In a pool robot the brush shaft drives the wheel through this gear. It meshes with an internal ring of 96 teeth, module 1.5 and 20 degrees, whose axis is 56.25 mm away. The shaft is 8 mm thick with a flat, 7 mm across. Measured along it from the outer face of its ball bearing, whose inner ring is 12 mm across, the ring's teeth lie from 3.6 to 11.6 mm and a groove for an E-clip starts at 11.1 mm. The clip is 14 mm across. The shaft turns at 100 rpm and gives 1 N m at most. Pool water and some fine sand reach the teeth. Two go into each robot, or 40,000 a year.

The centre distance fixes the count: 96 − 2 × 56.25 / 1.5 = 21 teeth. I mould them in acetal, which runs well in water and doesn't swell in it as nylon would. A backlash of 0.25 mm, shared with the ring, lets fine sand pass.

At 1 N m a tooth takes 1,000 / 15.75 = 63 N. The teeth are 7.8 mm wide, of which 7.4 mm mesh, and the root sees about 19 MPa.

The flat is loaded harder. Over the width of the teeth alone its edge pressure would reach about 55 MPa. So the hub runs on to the bearing's inner ring, 11 mm in all, which lowers it to about 39 MPa and also sets the gear's place against the clip.

Recesses on both sides leave a web, so that no thick lump sinks. The gate stands on a stub on that web, clear of the clip.

The model, in build123d:

```python
"""Pinion. Z runs outward along the shaft from the robot's middle; the bearing's outer face lies at Z = 157.4."""

import math
from build123d import *

CUT = Mode.SUBTRACT
MODULE = 1.5
PINION_TEETH = 21
BACKLASH = 0.25
CHEEK_X = 150


def rise(height, degrees):
    return abs(height) * math.tan(math.radians(degrees))


def span(plane, points):
    return [plane.from_local_coords(p) for p in points]


def turned(*points, mode=Mode.ADD):
    """Revolves an outline (r, z) about Z; a third number rounds that corner."""
    with BuildSketch(Plane.XZ) as outline:
        Polygon(*(p[:2] for p in points), align=None)
        for r, z, radius in (p for p in points if len(p) > 2):
            fillet(outline.vertices().sort_by_distance((r, z, 0))[0], radius)
    revolve(outline.sketch, Axis.Z, mode=mode)


def cone(r, z0, z1, draft=0.0, at=(0, 0), plane=Plane.XY):
    """Radius r at z0; it narrows toward z1 by the draft, or widens if that is negative."""
    start = Plane(plane.from_local_coords((*at, z0)), x_dir=plane.x_dir, z_dir=plane.z_dir * math.copysign(1, z1 - z0))
    return Solid.make_cone(r, r - rise(z1 - z0, draft), abs(z1 - z0), start) if draft else Solid.make_cylinder(r, abs(z1 - z0), start)


def posts(places, r, z0, z1, draft=-1.0, mode=Mode.ADD, plane=Plane.XY):
    """Bosses, with radius r at their tip z0."""
    add([cone(r, z0, z1, draft, at, plane) for at in places], mode=mode)


def prism(points, z0, z1, plane=Plane.XY):
    return Solid.extrude(Face(Wire.make_polygon(span(plane.offset(z0), points))), plane.z_dir * (z1 - z0))


SPINDLE_BEARING, SPINDLE_BEARING_Z = (8, 12, 22, 7), CHEEK_X + 0.4  # 608
SHAFT_R, SHAFT_FLAT = 4, 3  # 8 mm shafts with a flat, 7 across


def gear_outline(teeth, addendum, dedendum, thicker):
    """Involute teeth at 20 degrees, one of them on +X."""
    pitch = MODULE * teeth / 2
    base, tip, root = pitch * math.cos(math.radians(20)), pitch + addendum * MODULE, pitch - dedendum * MODULE
    involute = lambda r: math.tan(a := math.acos(min(base / r, 1))) - a
    half = lambda r: (math.pi * MODULE / 2 + thicker) / (2 * pitch) + involute(pitch) - involute(r)
    spot = lambda r, a: Vector(r * math.cos(a), r * math.sin(a))
    edges = []
    for k in range(teeth):
        a, b = 2 * math.pi * k / teeth, 2 * math.pi * (k + 1) / teeth
        start = max(base, root)
        up, down = ([spot(r, a + s * half(r)) for r in (start, (start + tip) / 2, tip)] for s in (-1, 1))
        line = [down[0], spot(root, a + half(root)), spot(root, b - half(root)), spot(start, b - half(start))]
        edges += [Edge.make_three_point_arc(*up), Edge.make_line(up[2], down[2]), Edge.make_three_point_arc(*down[::-1])]
        edges += [Edge.make_line(p, q) for p, q in zip(line, line[1:]) if (p - q).length > 1e-6]
    return Face(Wire(edges))


def d_bore(z0, z1, draft=0.0):
    """A bore for a flatted shaft, which opens toward z1 by the draft."""
    flat, grow = SHAFT_FLAT + 0.03, rise(z1 - z0, draft)
    add(cone(SHAFT_R + 0.03, z0, z1, -draft) - prism([(flat, z0), (flat + grow, z1), (10, z1), (10, z0)], -10, 10, Plane.XZ), mode=CUT)


PINION_Z = (160.6, 168.4)
PINION_GATE = (9.2, 0)  # a stub on the web that the sprue is cut from, clear of the E-clip

z0, z1 = PINION_Z
with BuildPart() as pinion:
    extrude(Plane.XY.offset(z0) * gear_outline(PINION_TEETH, 1, 1.25, -BACKLASH / 2), z1 - z0, dir=(0, 0, 1))
    turned((6.4, z1), (6.5, z0 + 5.2), (11.6, z0 + 5.2), (11.7, z1), mode=CUT)
    turned((6.4, z0), (6.5, z0 + 2.4), (11.6, z0 + 2.4), (11.7, z0), mode=CUT)
    posts([(0, 0)], 5.6, SPINDLE_BEARING_Z + SPINDLE_BEARING[3], z0 + 1, -2)
    posts([PINION_GATE], 1.2, z1, z0 + 4)
    d_bore(z0 - 5, z1)

result = pinion.part
```
